- Four of these ring the spool of a small air valve and part its ports; at 28 per manifold, 560,000 a year.
- Groove in the spool: root 3.7 mm, width 1.1 mm, between collars of 6.4 mm.
- The bore is 6.5 mm. At each 3 mm stroke the seal leaves a land, stands free in a port chamber, and later climbs back over a 30 degree ramp 0.25 mm deep.
- Air of 2 to 7 bar, 10 bar in test, rushes past while it stands free and tries to lift it out.
- Drag must be small. At 2 bar the valve has 15.7 − 3.9 − 2.3 = 9.5 N to start its shift and 3.9 + 3.0 = 6.9 N to start its return, for these four seals and two lip seals together. With the spring's change, 15.7 − 3.9 − 3.0 = 8.8 N and 3.9 + 2.3 = 6.2 N are left at the ends of the strokes.
- Greased once, then dry, unoiled air at 0 to 45 °C.

An O-ring thin enough to drag little would sit in a shallow groove, and the air could blow it out. This seal is tall and narrow: 1.5 mm high and 0.9 mm wide, with about nine tenths of its height inside the groove.

Only the crest touches the bore. Over the outer 1 mm the flanks narrow from 0.9 to 0.3 mm, and the crest's edges have a 0.15 mm radius. That keeps the rubbing band slim and lets it ride up the ramp without being cut.

The free ring is 3.5 mm inside and 6.55 mm outside. Stretched onto the 3.7 mm root, it grips the spool, and its crest stands about 0.09 mm proud of the bore. That is little squeeze, chosen for low drag; the friction is still to be tested.

The ring is compression moulded in NBR. The mould parts on the taper of one flank, 0.3 mm below the crest, so no flash lies on the crest, where it would leak and wear. This leaves the crest in a 0.3 mm undercut, from which the soft ring is sprung out.

The model, in build123d:

```python
"""Spool seal. Tall and narrow: it sits too deep in its groove to be blown out, and rubs on a slim, round crest."""

from build123d import *

SEAL_D, SEAL_BORE, SEAL_W = 6.55, 3.5, 0.9  # stretched onto the root, its crest stands 0.09 proud of the bore
SEAL_CREST, SEAL_TAPER = 0.15, 1  # the crest's radius, and the height over which the flanks narrow to it

with BuildPart() as seal:
    with BuildSketch(Plane.XZ) as section:
        flank = [(SEAL_BORE / 2, SEAL_W / 2), (SEAL_D / 2 - SEAL_TAPER, SEAL_W / 2), (SEAL_D / 2, SEAL_CREST)]
        Polygon(*[(r, -z) for r, z in flank], *flank[::-1], align=None)
        fillet(section.vertices().group_by(Axis.X)[-1], SEAL_CREST)
    revolve(axis=Axis.Z)

result = seal.part
```
